Job: cover a ventilated transformer case, shed drips past its two outlets at front and rear, and carry the baffles and screen that hang inside. It lifts straight up for service. Sizes are from the case's middle at floor level: x to the sides, y to front and rear, z up.

- **Side walls:** top edges z 817.5, outer faces x ±298.5. At y ±152, z 795 each has a 1/4 in screw in a dimple 1.5 proud.
- **Side walls' flanges:** outer faces y ±227.5, up to z 815.5.
- **Front and rear panels:** outer faces y ±229, up to about z 690. From there their lips slope inward and end at z 738, y ±179.
- **Baffles:** two, 396 wide, held against the underside between y 90 and 115 at front and rear. With the screen they weigh 2.7 kg.

Air carrying about 1.7 kW leaves under the lid. Quantity: 3,000 a year.

A shallow tray of 1.5 mm DC01 sheet does this: corners notched on the turret, four skirts bent down, powder coated with the baffles already spot welded in. It measures 603.5 x 460.

- **Skirt depth:** 48 puts the lower edge at z 771. That takes in the screws at z 795, and leaves √(33² + 49.5²) = 59 between skirt and lip for the air. A drop has to slant more than 56° from the vertical to get over the lip.
- **Front and rear:** the skirts' outer faces lie at y ±230, 1 beyond the panels. A drop hanging from the edge is 4 to 5 wide, so it doesn't fall clear: it lands on the foot of the lip, which falls outward, and runs down the panel's outer face.
- **Sides:** the skirts clear the dimples by 0.25, close enough for the screws to draw up without bending the sheet.
- **Corners:** the side skirts run the full depth and cover the ends of the other two, with seams of 0.3, so the corners need no welding.
- **Holes:** four of 8 for the 1/4 in screws.

The part in build123d (millimetres):

```python
"""Lid. Its top on z = 0. The side skirts close the corners over the ends of the front and rear skirts."""

import math
from build123d import *

both = (-1, 1)
height = 819
case_w = 597
sheet, sheet_r = 1.5, 1.5
sheet_bend = sheet + sheet_r
screw_hole = 8
lid_screw_y, lid_screw_z = 152, 795
dimple_h = 1.5
lid_play = 0.25
lid_w = case_w + 2 * (dimple_h + lid_play + sheet)
lid_d, skirt_h, seam = 460, 48, 0.3
hanging = (Align.CENTER, Align.CENTER, Align.MAX)


def bent(plane, points, t, r):
    """The section of a strip of thickness t whose middle line runs through the points, bent to the inside radius r (one for all bends, or a list)."""
    radii = r if isinstance(r, list) else [r] * (len(points) - 2)
    spots = [Vector(*p) for p in points]
    ways = [(b - a).normalized() for a, b in zip(spots, spots[1:])]
    normals = [Vector(-w.Y, w.X) for w in (ways[0], *ways, ways[-1])]
    mitres = [(a + b) * (t / 2 / (1 + a.dot(b))) for a, b in zip(normals, normals[1:])]
    with BuildSketch(plane) as section:
        with BuildLine():
            Polyline(*[p - m for p, m in zip(spots, mitres)], *[p + m for p, m in zip(spots, mitres)][::-1], close=True)
        make_face()
        for spot, mitre, before, after, inside in zip(spots[1:], mitres[1:], ways, ways[1:], radii):
            inward = mitre * math.copysign(1, before.cross(after).Z)
            for corner, radius in ((spot + inward, inside), (spot - inward, inside + t)):
                fillet(section.vertices().sort_by_distance(corner)[0], radius)
    return section.sketch


def channel(plane, width, back, tip, t, r):
    """The section of a U of that outside width, with the outside of its back and the tips of its legs at the given levels."""
    half, middle = (width - t) / 2, back + math.copysign(t / 2, tip - back)
    return bent(plane, [(-half, tip), (-half, middle), (half, middle), (half, tip)], t, r)


flat_w, flat_d = lid_w - 2 * (sheet_bend + seam), lid_d - 2 * (sheet_bend + seam)
drop = sheet_bend + seam
with BuildPart() as lid:
    extrude(channel(Plane.XZ, lid_w, 0, -skirt_h, sheet, sheet_r), flat_d / 2, both=True)
    extrude(channel(Plane.YZ, lid_d, 0, -skirt_h, sheet, sheet_r), flat_w / 2, both=True)
    with Locations(*[(s * (lid_w - sheet) / 2, 0, -drop) for s in both]):
        Box(sheet, lid_d, skirt_h - drop, align=hanging)
    with Locations(*[(0, s * (lid_d - sheet) / 2, -drop) for s in both]):
        Box(lid_w - 2 * (sheet + seam), sheet, skirt_h - drop, align=hanging)
    with BuildSketch(Plane.YZ):
        with Locations(*[(s * lid_screw_y, lid_screw_z - height) for s in both]):
            Circle(screw_hole / 2)
    extrude(amount=lid_w / 2, both=True, mode=Mode.SUBTRACT)

result = lid.part
```
